An exoskeleton's left shank is a telescope, and this part joins its two tubes and locks the length that the therapist sets. Take the lower end of the upper tube as z = 0, with z up. That tube is 25 mm outside and 20 mm inside, and the part stays on it for good. The rod sliding in it is 20 mm across and comes out downward. It has a keyway 4.1 mm wide on its inner side, and a key screw must reach it at z 13 through the tube's wall, so that the rod cannot turn. Standing on one leg pushes the rod up with 1.27 kN, which the grip alone must hold. The therapist works from the outer side with a hex key. 100 a year are needed.

One end is permanent and the other is opened for every patient, so the two jobs are kept apart along the length.

The upper 24 mm is a ring, bored 25.2 mm and bonded to the tube. The slit below runs 1 mm into it, and the other 23 mm are closed. The 0.2 mm lets a mandrel through both bores line them up while the adhesive sets. The lower 26 mm is bored 20 mm for the rod and slit 3.2 mm wide at the back. Slackening it strains the lowest 1 mm of the bond, where the slit runs in; the closed 23 mm keep the part on the tube.

Two M5 screws close the slit, with their heads on the outer side and threads in the inner jaw. At 5 kN of preload each, friction of 0.15 on both sides of the rod holds 2 × 0.15 × 10 = 3 kN against 1.27. That is to be tested.

An M6 thread at z 13 takes the key screw. The body is milled from 7075-T6, bored from above and slit from the back, with 6.5 mm of wall round the rod.

The part in CadQuery (millimetres):

```python
"""Left shank clamp. x points outward, y backward and z up; the lower end of the upper tube, z = 0 in the brief, is at z = -264 here."""

import cadquery as cq

SLIT = 3.2
SHANK_TUBE_D = 25
ROD_D = 20
SHANK_TUBE_Z = (-264, -44)
SHANK_CLAMP_Z = (-290, -240)
SHANK_CLAMP_BOLT_Z = (-283, -271)
SHANK_KEY_Z = -251
PINCH_Y = 20.5
CLEAR = {3: 3.4, 4: 4.5, 5: 5.5, 6: 6.6, 8: 9}


def pinch(body, y0, y1, half, bolt_y, bolt_zs, span):
    """The slit of a clamp, and its M5 screws."""
    slit = (
        cq.Workplane("XZ", origin=(0, y0, sum(span) / 2))
        .slot2D(span[1] - span[0], SLIT, 90)
        .extrude(-(y1 - y0))
    )
    bolts = cq.Workplane("YZ").pushPoints([(bolt_y, z) for z in bolt_zs])
    clearance = bolts.circle(CLEAR[5] / 2).extrude(half)
    thread = bolts.circle(5 / 2).extrude(-half, combine=False)
    return body.cut(slit).cut(clearance).cut(thread)


def tube_collar(low, high):
    return (
        cq.Workplane("XY", origin=(0, 0, low))
        .polyline([(-16.5, -16.5), (16.5, -16.5), (16.5, 9), (12, 13.5), (12, 27), (-12, 27), (-12, 13.5), (-16.5, 9)])
        .close()
        .extrude(high - low)
        .edges("|Z")
        .edges(cq.selectors.BoxSelector((-20, 5, low - 1), (20, 15, high + 1)))
        .fillet(6)
        .edges("|Z and <Y")
        .fillet(14)
        .edges("|Z and >Y")
        .fillet(2)
    )


def make_left_shank_clamp():
    """Its closed upper half is a loose fit on the tube, and is bonded with a 20 h6 mandrel through both bores, which lines them up; only the slit half, which grips the rod, is slackened."""
    (low, high), seat = SHANK_CLAMP_Z, SHANK_TUBE_Z[0]
    upper = (
        cq.Workplane("XY", origin=(0, 0, seat - 1))
        .rect(33, 33)
        .extrude(high - seat + 1)
        .edges("|Z")
        .fillet(14)
    )
    clamp = tube_collar(low, seat - 1).union(upper)
    clamp = clamp.faces("<Z or >Z").edges().chamfer(1)

    rod = cq.Workplane("XY", origin=(0, 0, low)).circle(ROD_D / 2).extrude(high - low)
    tube = cq.Workplane("XY", origin=(0, 0, seat)).circle((SHANK_TUBE_D + 0.2) / 2).extrude(high - seat)
    clamp = clamp.cut(rod).cut(tube)

    clamp = pinch(clamp, 0, 30, 12, PINCH_Y, SHANK_CLAMP_BOLT_Z, (low - SLIT, seat + 1))
    key = cq.Workplane("YZ", origin=(0, 0, SHANK_KEY_Z)).circle(6 / 2).extrude(-20)
    return clamp.cut(key)


result = make_left_shank_clamp()
```
